- A robot's side pods are light sheet covers, and each hangs on a bracket near either end. This one serves the front right corner and, turned round, the rear left.
- Datum: x outward from the robot's centre plane, y toward the nearer end, z up from the ground.
- Frame: flat steel wall, outer face at x 104, ending at y 121. Two M3 threads at y 112.5, z 117.75 and 134.25.
- Pod: an upright lug, 1.5 mm thick, lying between y 99 and 100.5, with a 3.4 mm hole at x 112, z 108. Its screw is put in from the y 121 side.
- The deck's edge passes above z 140.
- Worst load: somebody lifts the 20 kg robot by its pods, 50 N upward at each lug.
- Needed: 400 a year, for use outdoors.

The wall and the lug stand square to each other, so an angle with one bend joins them. I cut it by laser from 2 mm DC01 and powder coat it.

- The tab lies on the wall and takes the two M3 screws through 3.4 mm holes. It is 26 mm high, which leaves 4.75 mm from each hole's centre to the edge.
- The web stands out to x 127 with its face at y 99, where the lug lies flat on it. It reaches down to z 99, 9 mm below the pod's screw.
- A clinch nut in the web takes that screw, so the pod comes off with one tool from outside. An M3 clinch nut needs 4.8 mm from its centre to an edge, or the edge bulges and the nut may turn. A web cut straight down from the bend would begin at x 108, only 4 mm from the nut's centre. So below the tab the web reaches in to x 107, from z 99 to 111, which gives 5 mm; the 2 mm left free under the tab relieve the bend.
- Lifting by the pod puts 50 N at 13.5 mm from the wall screws. They stand 16.5 mm apart, so each takes about 50 × 13.5 / 16.5 = 41 N sideways, which is little for an M3.
- Both parts end at z 139, just under the deck's edge.

CAD program (build123d, mm):

```python
"""Right pod bracket. For the front right and, turned round, the rear left corner."""

import math
from build123d import *

SHEET = 1.5
SEAM = 0.3  # gap between two flanges that meet
CLEAR = {2: 2.4, 3: 3.4, 4: 4.5, 5: 5.5}  # clearance holes
CLINCH = {3: (4.2, 6.3, 1.5), 4: (5.4, 7.9, 2)}  # self-clinching nuts: shank, body, height
SIDES = (1, -1)
TUB_X = 104
TUB_Y = 121
POD_WEB_Y, POD_SCREW = 99, (112, 108)
TAB_Y, TAB_Z, TAB_PITCH, TAB_H, TAB_T = 112.5, 126, 16.5, 26, 2
NUT_EDGE, RELIEF = 5, 2  # from the clinch nut's centre to the web's inner edge; gap under the tab that relieves the bend


def at(origin, z_dir=(0, 0, 1), x_dir=None):
    return Location(Plane(origin=origin, z_dir=z_dir, x_dir=x_dir))


def folded(t, outside, *facets):
    """Sheet metal from the sharp corners (x, y, z, and a radius if rounded) of its outer faces. The first facet stays flat and looks toward
    `outside`; each later one starts with the edge at which it is bent from an earlier one. Other edges that two facets share are seams."""
    points = [[Vector(c[:3]) for c in facet] for facet in facets]
    rims = []
    for corners in points:
        turn = sum((a.cross(b) for a, b in zip(corners, corners[1:] + corners[:1])), Vector()).normalized()
        rims.append([(a, b, turn.cross(b - a).normalized()) for a, b in zip(corners, corners[1:] + corners[:1])])

    def shared(one, other):
        way = (one[1] - one[0]).normalized()
        ends = sorted((p - one[0]).dot(way) for p in other[:2])
        return all((p - one[0]).cross(way).length < 1e-4 for p in other[:2]) and min(ends[1], (one[1] - one[0]).length) - max(ends[0], 0) > 0.5

    normals, setbacks, bends = [Vector(outside).normalized()], [[] for _ in facets], []
    for child in range(1, len(facets)):
        meetings = [(k, own, other) for own in rims[child] for k in range(child) for other in rims[k] if shared(own, other)]
        for k, own, other in meetings:
            angle = math.radians((-other[2]).get_angle(own[2]))
            convex = own[2].dot(normals[k]) < 0
            back = ((2 if convex else 1) * t if own is rims[child][0] else t) * math.tan(angle / 2) + (own is not rims[child][0]) * SEAM / 2
            setbacks[k].append((other, back))
            setbacks[child].append((own, back))
            if own is rims[child][0] and len(normals) == child:
                normals.append(normals[k] * math.cos(angle) - other[2] * math.sin(angle) * (1 if convex else -1))
                bends.append((k, child, own, other[2], back, angle, convex))
    faces = []
    for facet, corners, normal, strips in zip(facets, points, normals, setbacks):
        face = Face(Wire.make_polygon(corners))
        for corner in (c for c in facet if len(c) > 3):
            face = face.fillet_2d(corner[3], [face.vertices().sort_by_distance(corner[:3])[0]])
        for (a, b, inward), back in strips:
            far = (b - a).normalized() * 60
            face = (face - Face(Wire.make_polygon([a - far - inward * 5, b + far - inward * 5, b + far + inward * back, a - far + inward * back]))).faces().sort_by(SortBy.AREA)[-1]
        faces.append(face)
    solids = [Solid.extrude(face, normal * -t) for face, normal in zip(faces, normals)]
    for parent, child, (a, b, into_child), into_parent, back, angle, convex in bends:
        way, normal, spans = (b - a).normalized(), normals[parent], []
        for face, inward in ((faces[parent], into_parent), (faces[child], into_child)):
            on_line = [e for e in face.edges() if all(abs((e @ f - a).dot(inward) - back) < 1e-4 for f in (0, 0.5, 1))]
            spans.append([sorted((e @ f - a).dot(way) for f in (0, 1)) for e in on_line])
        for start, end in ((max(p[0], q[0]), min(p[1], q[1])) for p in spans[0] for q in spans[1]):
            if end - start > 0.5:
                p, q = (a + way * s + into_parent * back for s in (start, end))
                axis = Axis(p + normal * (-2 * t if convex else t), into_parent.cross(normal) * (1 if convex else -1))
                solids.append(Solid.revolve(Face(Wire.make_polygon([p, q, q - normal * t, p - normal * t])), math.degrees(angle), axis))
    return solids[0].fuse(*solids[1:]).clean()


def pierce(places, d, depth=SHEET):
    """Holes from places on a sheet's face, both ways along their z."""
    with Locations(*places):
        Cylinder(d / 2, 2 * depth + 0.2, mode=Mode.SUBTRACT)


y, foot, low, high = POD_WEB_Y - TAB_T, POD_SCREW[1] - 9, TAB_Z - TAB_H / 2, TAB_Z + TAB_H / 2
web = [(TUB_X, y, foot), (TUB_X, y, high), (127, y, high, 3), (127, y, foot, 3)]
tab = [(TUB_X, y, low), (TUB_X, y, high), (TUB_X, TUB_Y, high, 2), (TUB_X, TUB_Y, low, 2)]
with BuildPart() as bracket:
    add(folded(TAB_T, (0, -1, 0), web, tab))
    with Locations((POD_SCREW[0] - NUT_EDGE, y, foot)):
        Box(NUT_EDGE, TAB_T, low - RELIEF - foot, align=(Align.MIN, Align.MIN, Align.MIN))  # below the tab the web reaches in past the bend's line
    pierce([at((TUB_X, TAB_Y, TAB_Z + s * TAB_PITCH / 2), (1, 0, 0)) for s in SIDES], CLEAR[3], TAB_T)
    pierce([at((POD_SCREW[0], POD_WEB_Y, POD_SCREW[1]), (0, 1, 0))], CLINCH[3][0], TAB_T)

result = bracket.part
```
